- Closes the palm side of a prosthetic hand and looks like a palm. It carries no bag load.
- Datum: wrist seam and axis; x to the fingers, y out of the palm, z to the index finger.
- Wrist: 49 mm round. It meets the back cover at y 0.
- Chassis: three M2 screws from behind, at x/z 13.7/-14.3, 76.7/0 and 72/-17.6.
- Knuckle axes at x 87.5 to 90.5; the fingers sweep 10.8 mm round them.
- A rubber seal wall is glued inside, 10.5 to 11.7 mm behind the knuckles.
- Thumb bellows: oval rim about 46 x 48 mm round x 25, y 13, z 21, facing 35° to the index side and 15° back to the wrist. Toward the wrist the rim rises by up to 8 mm. The bead must lock on and still peel off.
- A rubber grip pad is let in between x 24 and 73.
- A rubber knuckle strip is let in round the front edge, from about x 75 forward and up to y 8.5.
- Inside lie the finger motors, 10 mm thick, from 35 to 73 mm behind the knuckles, and the thumb bracket at x 37.5 to 43.9, its boss 8.3 mm in radius round y 9.5, z 15.5.
- Opened for service. Gloss black, 200 a year.

The form is free all over, with a swelling for the thumb and posts inside. At 200 a year a mould this size doesn't pay, so it is sintered in PA12 with its outside down, smoothed and lacquered. It only has to keep its shape when gripped, and a 2 mm wall does that. Under the grip pad the recess leaves 1.1 mm, about a sixth as stiff in bending (0.55³ = 0.17). There the palm's arch has to help, so grip a hard bar with a first piece before more are made.

The skin flares into a ball that ends in a spigot for the bellows. The spigot has a neck 1.3 mm high under a lip that stands out 0.9 mm. The bead snaps behind the lip, so cement only has to seal, and the rubber can be peeled off.

Three posts, 5.6 mm thick, reach down to the chassis. They have 3 mm holes for melted-in metal threads, because nylon threads would wear out with repeated service.

The grip pad lies in a recess 0.9 mm deep with 0.2 mm of room round its edge, so that a sideways push meets the recess and not only the glue. Across most of its front the cover is cut back to 11.1 mm from the knuckle axes, 0.3 mm clear of the fingers.

The model, in FreeCAD:

```python
"""Palm cover. Here x runs from the wrist seam toward the elbow, so the brief's x values are negative."""

import math
import FreeCAD as App
import Part
from FreeCAD import Vector

X = Vector(1, 0, 0)
Y = Vector(0, 1, 0)
Z = Vector(0, 0, 1)


def polar(radius, angle):
    return Vector(radius * math.cos(math.radians(angle)), radius * math.sin(math.radians(angle)), 0)


FINGERS = {  # knuckle, roll, fan
    "index": ((-89.5, -4.2, 28.2), -3, 4),
    "middle": ((-90.5, -5.3, 9.4), 0, 1.5),
    "ring": ((-89.5, -4.5, -9.4), 3, -1.5),
    "little": ((-87.5, -2.7, -28.2), 8, -5),
}
FLANGE_T = 1
BEARING_W = 4
SHOULDER_T = 1.5
SPACER_L = 2.5
MOTOR_GAP = 0.5
MOTOR_D, GEARHEAD_L, MOTOR_L, ENCODER_L = 10, 10.5, 25, 2.5
NUT_TOP = 7
SCREW_Y = 1.5
BEARING_X = -27
BASE_SEAT = -5.2
BASE_SCREWS = (-13.5, -22.5)
MOTOR_FACE = BEARING_W + FLANGE_T + SPACER_L + MOTOR_GAP
SWING_AXIS = Vector(0, 9.5, 15.5)
SWING = 28
BRACKET_X = 37.5
BRACKET_T = 6.4
BRACKET_BOSS = 8.3
BELLOWS_SEAT = (25.4, 5.9, -3, -15.5, -7, 23, 1.2, 8)
SPIGOT, SPIGOT_WALL = [(1.8, 0), (1.8, 1.3), (0.9, 1.6), (1, 2.5)], 1.3  # inset and height: its lip holds the bellows' bead
WRIST_D, SEAM = 49, 0.5
PALM_ROWS = [
    (-91, -15.7, 3, -37.8, 37.8, 4, 1.9, -5),
    (-84, -16.9, 9, -38.6, 38.1, 4, 1.9, -5),
    (-79, -17.6, 19, -39.2, 38.2, 4, 1.85, -5),
    (-72, -18.6, 20.7, -39.5, 38.1, 4, 1.85, -5),
    (-62, -19.8, 21, -39.2, 37.5, 3.9, 1.85, -5),
    (-50, -20.8, 22.3, -36.8, 36.2, 3.5, 1.95, -5),
    (-35, -22, 24, -33.5, 33.5, 3.2, 2.15, -3.5),
    (-20, -23, 24.5, -30, 30, 2.7, 2.1, -2),
    (-10, -23.7, 24.5, -27, 27, 2.3, 2, -1),
    (0, -WRIST_D / 2, WRIST_D / 2, -WRIST_D / 2, WRIST_D / 2, 2, 2, 0),
]
COVER_WALL = 2
RECESS = 0.9
KNUCKLE_ROOM = 10.8
STRIP_SIDE = [(-62.3, -30), (-62.3, -19.5, 6), (-73.5, 0, 8), (-75.5, 8.5, 2), (-95, 8.5), (-95, -30)]
PALM_PAD = [(-73, -27, 6), (-24, -22, 6), (-24, -9, 6), (-52, -7, 8), (-58, 20, 5), (-73, 22, 5)]  # x, z
CHASSIS_BACK = -13.5
CHASSIS_T = 3
CHASSIS_FACE = CHASSIS_BACK + CHASSIS_T
SEATS_X = -60.5
PALM_POSTS, POST_D = [(-13.7, CHASSIS_BACK, -14.3), (-76.7, -13.3, 0), (-72, -11.3, -17.6)], 5.6  # where their screws' heads lie
PLATE_T = 4

FLAT = App.Rotation()
BACK = App.Rotation(X, 90)  # outlines (x, z) seen on the back of the hand; its normal is -y
ACROSS = App.Rotation(Vector(1, 1, 1), 120)  # outlines (y, z); its normal is +x


def arcs_and_lines(spans):
    """A face bounded by arcs (start, middle, end) and the straight lines between them."""
    edges = []
    for (start, middle, end), (following, _, _) in zip(spans, spans[1:] + spans[:1]):
        if (end - start).Length > 1e-6:
            edges.append(Part.Arc(start, middle, end).toShape())
        if (following - end).Length > 1e-6:
            edges.append(Part.LineSegment(end, following).toShape())
    return Part.Face(Part.Wire(edges))


def rounded(corners):
    """A polygon of corners (x, y) or (x, y, radius)."""
    points, spans = [Vector(c[0], c[1], 0) for c in corners], []
    for k, (corner, p) in enumerate(zip(corners, points)):
        radius = corner[2] if len(corner) > 2 else 0
        a, b = (points[k - 1] - p).normalize(), (points[(k + 1) % len(points)] - p).normalize()
        half = a.getAngle(b) / 2
        leg = radius / math.tan(half)
        middle = p + (a + b).normalize() * (radius / math.sin(half) - radius) if radius else p
        spans.append((p + a * leg, middle, p + b * leg))
    return arcs_and_lines(spans)


def belt(*wheels):
    """The outline that runs anticlockwise round wheels (centre, radius)."""
    wheels, normals, spans = [(Vector(c[0], c[1], 0), r) for c, r in wheels], [], []
    for (a, ra), (b, rb) in zip(wheels, wheels[1:] + wheels[:1]):
        normals.append(heading(b - a) - math.degrees(math.acos((ra - rb) / (b - a).Length)))
    for k, (centre, radius) in enumerate(wheels):
        turn = (normals[k] - normals[k - 1]) % 360
        spans.append(tuple(centre + polar(radius, normals[k - 1] + turn * part) for part in (0, 0.5, 1)))
    return arcs_and_lines(spans)


def heading(v):
    return math.degrees(math.atan2(v.y, v.x))


def prism(face, start, end, plane=FLAT):
    """The face, drawn on the plane, from start to end along the plane's normal."""
    solid = face.translated(Vector(0, 0, start)).extrude(Vector(0, 0, end - start))
    return placed(solid, App.Placement(Vector(0, 0, 0), plane))


def placed(shape, place):
    return shape.transformed(place.toMatrix())


def rod(at, way, d, length):
    return Part.makeCylinder(d / 2, length, at, way)


def block(x0, x1, y0, y1, z0, z1):
    return Part.makeBox(x1 - x0, y1 - y0, z1 - z0, Vector(x0, y0, z0))


def blend(rows, x):
    """The row at x, on curves that pass through the given rows and never overshoot them."""
    k = min(max(sum(r[0] <= x for r in rows) - 1, 0), len(rows) - 2)
    h = rows[k + 1][0] - rows[k][0]
    t, out = (x - rows[k][0]) / h, []
    for i in range(1, len(rows[0])):
        before, here, after = [(rows[j + 1][i] - rows[j][i]) / (rows[j + 1][0] - rows[j][0]) for j in (max(k - 1, 0), k, min(k + 1, len(rows) - 2))]
        p, q = [2 * rate * here / (rate + here) if rate * here > 0 else 0 for rate in (before, after)]
        out.append((1 + 2 * t) * (1 - t) ** 2 * rows[k][i] + t * (1 - t) ** 2 * h * p + t * t * (3 - 2 * t) * rows[k + 1][i] + t * t * (t - 1) * h * q)
    return out


def steps(start, end, count):
    return [start + (end - start) * k / count for k in range(count + 1)]


def around(count):
    return steps(0, 360, count)[:-1]


def ease(t):
    t = min(max(t, 0), 1)
    return t * t * (3 - 2 * t)


class Skin:
    """A smooth surface along x through rows."""

    def __init__(self, rows):
        self.rows, self.start = rows, rows[0][0]

    def point(self, x, angle, inset=0):
        if inset:
            return self.point(x, angle) - self.normal(x, angle) * inset
        y0, y1, z0, z1, low, high, mid = blend(self.rows, x)
        c, s, _ = polar(1, angle)
        n = high if c > 0 else low
        reach = (abs(c) ** n + abs(s) ** n) ** (-1 / n)
        return Vector(x, mid + c * reach * (y1 - mid if c > 0 else mid - y0), (z0 + z1) / 2 + s * reach * (z1 - z0) / 2)

    def normal(self, x, angle):
        return (self.point(x, angle + 0.5) - self.point(x, angle - 0.5)).cross(self.point(x + 0.01, angle) - self.point(x - 0.01, angle)).normalize()

    def under(self, p, inset=0):
        """The point of the skin on the line from its middle through p."""
        y0, y1, z0, z1, _, _, mid = blend(self.rows, p.x)
        return self.point(p.x, heading(Vector((p.y - mid) / (y1 - mid if p.y > mid else mid - y0), (2 * p.z - z0 - z1) / (z1 - z0), 0)), inset)

    def solid(self, inset, span, count=12, points=32):
        """The body, less inset all round."""
        first, last = span
        crowd = 0.11  # sections crowd toward open ends, where a loft would ripple
        xs = [first + (last - first) * (t - crowd * math.sin(2 * math.pi * t)) for t in steps(0, 1, count)]
        hoops = [[self.point(x, a, inset) for a in around(points)] for x in xs]
        for k in (0, -1):
            hoops[k] = [Vector(xs[k], p.y, p.z) for p in hoops[k]]
        return Part.makeLoft([hoop(h) for h in hoops], True, False, False, 8)


def hoop(points):
    curve = Part.BSplineCurve()
    curve.interpolate(Points=points, PeriodicFlag=True, Parameters=[float(k) for k in range(len(points) + 1)])
    return Part.Wire([curve.toShape()])


def banded(*bands):
    """A solid skinned by lofts that follow one another, each through its hoops of points; flat faces close it."""
    faces = [face for band in bands for face in Part.makeLoft([hoop(h) for h in band], False, False, False, 8).Faces]
    faces += [Part.Face(hoop(bands[0][0])), Part.Face(hoop(bands[-1][-1]))]
    skin = Part.Compound(faces)
    skin.sewShape()
    return Part.Solid(skin.Shells[0])


def largest(shape):
    return max(shape.Solids, key=lambda s: s.Volume)


KNUCKLES = {name: App.Placement(Vector(*knuckle), App.Rotation(X, roll) * App.Rotation(Y, 180 + fan)) for name, (knuckle, roll, fan) in FINGERS.items()}
THUMB = App.Placement(SWING_AXIS, App.Rotation(X, SWING) * App.Rotation(Y, 180))
PALM = Skin(PALM_ROWS)
BLOCK_FRONT = BEARING_X + SHOULDER_T


def bellows_hoop(row, inset=0, up=0):
    x, y, z, tilt, lean, radius, wider, lift = row
    turn = App.Rotation(Z, -tilt) * App.Rotation(X, lean)
    points = []
    for angle in around(24):
        c, s, _ = polar(1, angle + 90)
        rise, reach = lift * ease(1 - abs(angle - 70) / 70), radius - inset
        points.append(Vector(x, y, z) + turn.multVec(Vector(reach * c, up + rise, (reach + wider) * s)))
    return points


PLATE_FACE = -SEAM - PLATE_T


def chassis_arch():
    """The section of the four finger seats, arched across the hand."""
    face, back = [[k.multVec(Vector(BASE_SCREWS[0] - 4, BASE_SEAT - depth, z)) for k in KNUCKLES.values() for z in (-5.6, 5.6)] for depth in (0, CHASSIS_T)]
    return [(p.y, p.z) for p in face + back[::-1]]


def chassis_plates():
    return [block(SEATS_X, PLATE_FACE, CHASSIS_BACK, CHASSIS_FACE, -35, 35), prism(rounded(chassis_arch()), SEATS_X - 25, SEATS_X, ACROSS)]


def palm_form(inset=0):
    return PALM.solid(inset, (PALM.start - inset, -SEAM + inset), count=24, points=40)


def mound():
    """The ball of the thumb: it flares out of the skin and ends in the spigot for the bellows. Also the throat through it."""
    def in_arm(inset=0, up=0, row=BELLOWS_SEAT):
        return [THUMB.multVec(p) for p in bellows_hoop(row, inset, up)]

    plain = (*BELLOWS_SEAT[:-1], 0)
    seat, flare = in_arm(), []
    for top, lower, wider in zip(seat, in_arm(0, -1), in_arm(-1, -1)):
        height = (top - PALM.under(top)).Length
        root = PALM.under(top + (lower - top) * (0.6 * height), 0.1)
        toe = PALM.under(top + (wider - top) * (1.2 + 1.2 * height), 0.9)
        flare.append([toe * (1 - t) ** 2 + root * (2 * t * (1 - t)) + top * (t * t) for t in steps(0, 1, 6)[:-1]])
    flare = [list(h) for h in zip(*flare)] + [seat]
    spigot, bore = [in_arm(*corner) for corner in SPIGOT], SPIGOT[0][0] + SPIGOT_WALL
    crown = in_arm(bore + 2, SPIGOT[-1][1])
    buried = [PALM.under(p, 5) for p in flare[0]]
    solid = banded([in_arm(15, -17, plain), buried], [buried, flare[0]], flare, *zip([seat, *spigot], [*spigot, crown]), [crown, in_arm(16, 6, plain)])
    neck = in_arm(bore, -1, plain)
    return solid, banded([in_arm(bore + 3.5, -12, plain), neck], [neck, in_arm(bore, 20, plain)])


def knuckle_room(grow=0):
    """What the fingers sweep; it closes in on the rounded outer sides of the row."""
    full, narrow = [belt(((0, 0), r), ((30, -r), 0), ((30, 30), 0), ((3.5 - r, 30), 0)) for r in (KNUCKLE_ROOM + grow, KNUCKLE_ROOM + grow - 3.5)]
    rooms = []
    for name, place in KNUCKLES.items():
        outer = {"index": -1, "little": 1}.get(name, 0)
        levels = [(-10 * outer, full), (5 * outer, full), (17 * outer, narrow)] if outer else [(-10, full), (10, full)]
        rooms.append(placed(Part.makeLoft([face.OuterWire.translated(Vector(0, 0, z)) for z, face in levels], True, True), place))
    return rooms


def hand_shell():
    """Both covers as one, with the recesses for strip and palm pad."""
    ball, throat = mound()
    shell = palm_form().fuse(ball).cut(palm_form(COVER_WALL)).cut(throat)
    floor = palm_form(RECESS)
    for recess in (prism(rounded(STRIP_SIDE).translated(Vector(0.15, 0.15, 0)), -50, 50),
                   prism(rounded(PALM_PAD).makeOffset2D(0.2), -30, -3, BACK)):
        shell = shell.cut(recess.cut(floor))
    for name in ("index", "little"):  # the wall is eased round the ends of their motors
        motor = rod(Vector(BEARING_X - MOTOR_FACE, SCREW_Y, 0), Vector(-1, 0, 0), MOTOR_D + 0.5, GEARHEAD_L + MOTOR_L + ENCODER_L + 0.4)
        shell = shell.cut(placed(motor, KNUCKLES[name]))
    blocks = [placed(block(BLOCK_FRONT, 0, BASE_SEAT, SCREW_Y + NUT_TOP + 0.7, -4, 4), k) for k in KNUCKLES.values()]
    for room in [block(-100, -81, -30, 30, -50, 50), *knuckle_room(0.3), *blocks]:
        shell = shell.cut(room)
    return largest(shell)


shell, within = hand_shell(), palm_form(COVER_WALL - 0.5)
part = largest(shell.common(block(-100, 10, 0, 50, -60, 60)))
plates = chassis_plates()
for head in PALM_POSTS:
    post = rod(Vector(*head) + Y * 1.5, Y, POST_D, 40).common(within)
    for plate in plates:
        post = post.cut(plate)
    part = part.fuse(largest(post))
bracket = belt(((SWING_AXIS.y, SWING_AXIS.z), BRACKET_BOSS + 0.4), ((0, SWING_AXIS.z), BRACKET_BOSS + 0.4))
part = part.cut(prism(bracket, -BRACKET_X - BRACKET_T - 0.4, 0.4 - BRACKET_X, ACROSS))
for head in PALM_POSTS:
    part = part.cut(rod(Vector(*head), Y, 3, 9))  # heat-set inserts

result = part
Part.show(result)
```
